In the chamber of a cleanroom pass box, each side wall has a cut-out of 400 x 284 mm with a prefilter behind it, held by clips whose screw heads end 1 mm behind the wall's face, and a removable cover has to let the return air through while keeping goods off the filter. Measured from the cut-out's centre, M4 nuts sit in the wall at ±239 along and ±172 up, the filter's free area is 346 x 256, and in one wall a lamp recess begins 193 above; each wall is 516 long, and covers with their screw heads, 2.2 high, may take up at most 5 mm from each wall, because a large filter is brought in past them. Each passes half of 385 m³/h, is wiped daily with 70% alcohol or dilute peroxide under germicidal UV light, and comes off every three months; the yearly need is 600.

A flat sheet is the easiest cover to wipe and takes the least room. This one is 1.2 mm stainless 304, slotted by laser and polished; with its screw heads it stands 3.4 off the wall, of the 5 allowed.

It measures 506 x 382. That leaves 5 at each end of the wall and 2 below the lamp's recess, and it bears on the wall well beyond the cut-out.

The 143 slots, 32 x 5 with round ends, lie in 19 staggered rows. Their field is 340 x 248, so every slot faces the filter's free area and none its rim. Each slot opens 155 mm², together 0.022 m², so the air passes at 0.053 / 0.022 = 2.4 m/s. Between the rows 8.5 mm of metal remain, and 12 between slots in a row.

The four screw holes are 4.5, and the corners are rounded by 4.

CAD program (build123d, mm):

```python
"""Return grille. It lies flat on the wall, clear of the prefilter and its clips."""

from build123d import *

SKIN = 1.2
CLEAR = {3: 3.4, 4: 4.5, 6: 6.6}  # clearance holes
GRILLE_W = 506
GRILLE_H = 382
GRILLE_SCREWS = [(x, y) for x in (-239, 239) for y in (-172, 172)]
SLOT_L, SLOT_W, SLOT_PITCH, SLOT_RISE, SLOT_COLUMNS, SLOT_ROWS = 32, 5, 44, 13.5, 8, 19


def staggered(pitch, rise, columns, rows):
    """A centred field of places; every other row is one short."""
    return [((c - (columns - 1 - r % 2) / 2) * pitch, (r - (rows - 1) / 2) * rise) for r in range(rows) for c in range(columns - r % 2)]


grille_slots = staggered(SLOT_PITCH, SLOT_RISE, SLOT_COLUMNS, SLOT_ROWS)

with BuildPart() as part:
    with BuildSketch():
        RectangleRounded(GRILLE_W, GRILLE_H, 4)
        with Locations(grille_slots):
            SlotOverall(SLOT_L, SLOT_W, mode=Mode.SUBTRACT)
        with Locations(GRILLE_SCREWS):
            Circle(CLEAR[4] / 2, mode=Mode.SUBTRACT)
    extrude(amount=SKIN)

result = part.part
```
